Please design the side guide that leads a robot's 15 kg battery on to its plug. There is one on each side, 120 a year in all.

The pack is 200 mm wide and 128 mm high and slides on the tub's floor. Measure from the tub's centreline and from the rear face of the bulkhead that carries the plug:
- tub side wall: inner face 124 mm out, weldable along its length
- uprights at the mouth: inner faces 398 mm from the bulkhead, inner edges 102 mm out
- plug: floats 2 mm in every direction

The pack is pushed in blind by one person and must not catch on the way. In a hard turn it can lean on one guide with 150 N. The tub is dry, but floor dust gets in.

The plug's 2 mm float decides the fit. The guide's edge stands 101 mm from the centreline, which leaves the pack 1 mm each side, half of what the plug can take up.

Over the last 60 mm toward the mouth the edge slopes back to 103 mm. There it lies 1 mm behind the upright's edge, so an incoming pack meets a ramp and no step.

A flat strip does all this: S235, 4 mm thick, laser-cut with the ramp in its outline and welded edge-on to the side wall. It is 23 mm wide over most of its length and runs the full 398 mm from bulkhead to upright. The 150 N side load pushes in the strip's own plane, straight into the wall. Being flat, the same piece turned over serves the other side.

The model, in CadQuery:

```python
"""Battery guide. Runs along a wall from upright to bulkhead, and leads the pack on to its plug.
x = 0 is the tub's centreline. The bulkhead's rear face lies at y = 52, and the mouth toward +y."""

import cadquery as cq

BASE_L = 924
BUMPER_RAIL_T = 5
BUMPER_INSET = 1
CHASSIS_INSET = BUMPER_INSET + BUMPER_RAIL_T
TUB_X = 130
TUB_WALL_T = 6
BULKHEAD_T = 4
CHASSIS_Y = BASE_L / 2 - CHASSIS_INSET
BULKHEADS = (-135, 50)
BATTERY = (200, 128)
GUIDE_T = 4
GUIDE_PLAY = 1
GUIDE_LEAD = 60

BATTERY_PLUG_Y = BULKHEADS[1] + BULKHEAD_T / 2

inside, wall, mouth = BATTERY[0] / 2 + GUIDE_PLAY, TUB_X - TUB_WALL_T, CHASSIS_Y - TUB_WALL_T
guide = (
    cq.Workplane("XY")
    .polyline([
        (inside, BATTERY_PLUG_Y),
        (wall, BATTERY_PLUG_Y),
        (wall, mouth),
        (inside + 2, mouth),
        (inside, mouth - GUIDE_LEAD),
    ])
    .close()
    .extrude(GUIDE_T / 2, both=True)
)

result = guide
```
